Air must not slip back round the end of a server's fan row, yet the cables have to pass there. We need a stopper for that gap, one at each end of the row, 6,000 a year.

Measure y from the server's middle and z from its underside. The outer fan's side is at y 192.8, from z 2.4 to 42.4; its rear flange, 4 mm deep, is the flat face to hold on to. The chassis wall is at y 219. The floor is at z 1, with the fan bracket's foot on it up to y 197, top at z 2. The cover's underside is at z 42.85.

The cables run front to rear, stacked above each other about y 210 from z 6.4 up, the thickest 11 mm across. At one end they are 11, 9 and 7 mm thick, at the other 9, 8 and 7, with a few wires of up to 2.2 mm below them. They are laid after the fans are in. At the second end the fan's own 3 mm lead also runs back along its flange, at z 39. Pressure across the gap reaches 2,400 Pa, the air about 40 °C.

Soft foam suits a gap with cables of several sizes: it yields round them and needs no exact fit. The block is cut from 10 mm sheet with a steel-rule die and stuck to the fan's flange and to the chassis wall. Having the same faces front and rear, it turns round to serve the other end.

It fills the width from fan to wall, 26.2 mm, and rises 1 mm above the fan's top, to z 43.4, so that the cover presses on it. Level with the fan, it would leave a slit of 0.45 mm below the cover, about 12 mm². Where the fan's lead passes, the foam's face yields 3 mm to it. A plain slit at y 210 is open at the top, so the cables are laid in from above, and its sides close on them. The slit stops at z 6, below the lowest cable.

An open slot wouldn't seal. At 8 mm wide it would be 8 x 36.85 = 295 mm² below the cover, and the cables, less what presses into the flanks, fill at most 190 mm² of that at one end and 160 mm² at the other, so about 105 and 135 mm² would stay open round the thinner ones. In the slit, the 11 mm cable squeezes the outer flank from 9 mm to 3.5 mm, which soft open-cell foam allows. The foam bulges into the corners between the round cables but doesn't quite fill them. If it ran straight from one cable to the next, about 35 and 27 mm² would stay open there, besides a wedge over the top cable; I accept what the bulging leaves of this. Bare, such foam lets air through, so the sheet has a thin airtight polyurethane film on both faces.

At full pressure the push is 26.2 x 41.4 x 0.0024 = 2.6 N, little for the adhesive. But if only the fan held the block, the flank beyond the slit would stand free, 37.4 mm high on a root 9 mm wide and 10 mm deep. Its share of the push, 9 x 37.4 x 0.0024 = 0.81 N, acts 18.7 mm up and would stress the root to 0.81 x 18.7 / (9 x 10² / 6) = 0.1 MPa, about where soft foam tears, and the flank would fold over well before that. So the block's outer end is stuck to the wall too, and both ends carry adhesive. The block is squeezed narrower to go in, then let out onto fan and wall; it is peeled off the wall when the fan is changed.

The foot is at z 2, level with the bracket. Beyond the bracket's edge this leaves a 1 mm slit, about 22 mm², which I accept.

The model below shows the slit 0.2 mm wide; the die cuts it with a single rule and takes no foam out. The film and the adhesive aren't drawn.

CAD program (CadQuery, mm):

```python
"""Fan foam. Stuck to an outer fan and to the wall, it shuts the way between fan and wall round the cables. Its x is the product's y, its y the height."""

import cadquery as cq

SIDE = 220
T = 1.0
FAN = 40
FAN_PITCH = 43.2
FAN_Z = 22.4
FAN_Y, FOAM, CABLE_WAY = [k * FAN_PITCH for k in range(-4, 5) if k], 10, (209.9, 210.1, 6)  # the foam's slit, drawn 0.2 wide: from y, to y, above z

(a, b, z), fan, wall, top = CABLE_WAY, FAN_Y[-1] + FAN / 2, SIDE - T, FAN_Z + FAN / 2 + 1  # the cover presses on its top
foam = (
    cq.Workplane("XY")
    .polyline([(fan, 2 * T), (wall, 2 * T), (wall, top), (b, top), (b, z), (a, z), (a, top), (fan, top)])
    .close()
    .extrude(FOAM / 2, both=True)  # the sheet has an airtight film on both faces
)

result = foam
```
